The drain valve of a water tank sits beside an elbow that comes from the tank. A short pipe has to join them.

- Datum: the elbow's end face. The valve's end face lies 15 mm away on the same axis.
- Both have Rp1/2 female threads, which take 11 mm of a taper thread and seal on it.
- The joint must still tighten if a thread runs a little deep.
- Water at 10 to 25 °C, under 0.1 bar. The valve is steadied elsewhere, so the pipe sees mainly the torque of screwing together.
- Bore at least 12 mm, so that the tank empties quickly.
- 600 a year.

Length follows from the gap: 15 + 2 × 11 = 37 mm. What remains to be chosen is the wall.

I take stainless pipe of 21.3 mm with a 14.9 mm bore. An R1/2 thread is 1.16 mm deep, which leaves (18.6 − 14.9) / 2 = 1.9 mm of metal under it. Pipe with a 2 mm wall would keep only 0.7 mm there and could twist off under the wrench. The bore still beats the 12 mm asked for.

Each end is faced, chamfered over 1.2 mm to start the thread, and threaded for 14 mm. That is 3 mm more than it needs, as a reserve for tightening. About 8 mm in the middle stay plain. Stainless 304 suits standing water.

The part in OpenSCAD (millimetres):

```openscad
// Valve nipple. z = 0 is the pipe's end in the elbow, 11 mm inside the elbow's end face; z points to the valve.

$fn = 96;

G12 = 20.955;
SMALL_D = 21.3;  // 1/2 inch pipe, ISO 1127
SMALL_BORE = 14.9;
LEAD_IN = 1.2;  // chamfers down to the threads' roots
ENGAGE = 11;  // how far the pipe threads are screwed in
SPARE_THREAD = 3;  // how much further they are cut
NIPPLE_L = 37;

land = ENGAGE + SPARE_THREAD;

// A profile of [diameter, z] corners, revolved about z.
module turn(corners) {
    rotate_extrude()
        polygon([for (c = corners) [c[0] / 2, c[1]]]);
}

turn([
    [SMALL_BORE, 0],
    [G12 - 2 * LEAD_IN, 0],
    [G12, LEAD_IN],
    [G12, land],
    [SMALL_D, land + 0.5],
    [SMALL_D, NIPPLE_L - land - 0.5],
    [G12, NIPPLE_L - land],
    [G12, NIPPLE_L - LEAD_IN],
    [G12 - 2 * LEAD_IN, NIPPLE_L],
    [SMALL_BORE, NIPPLE_L]
]);
```
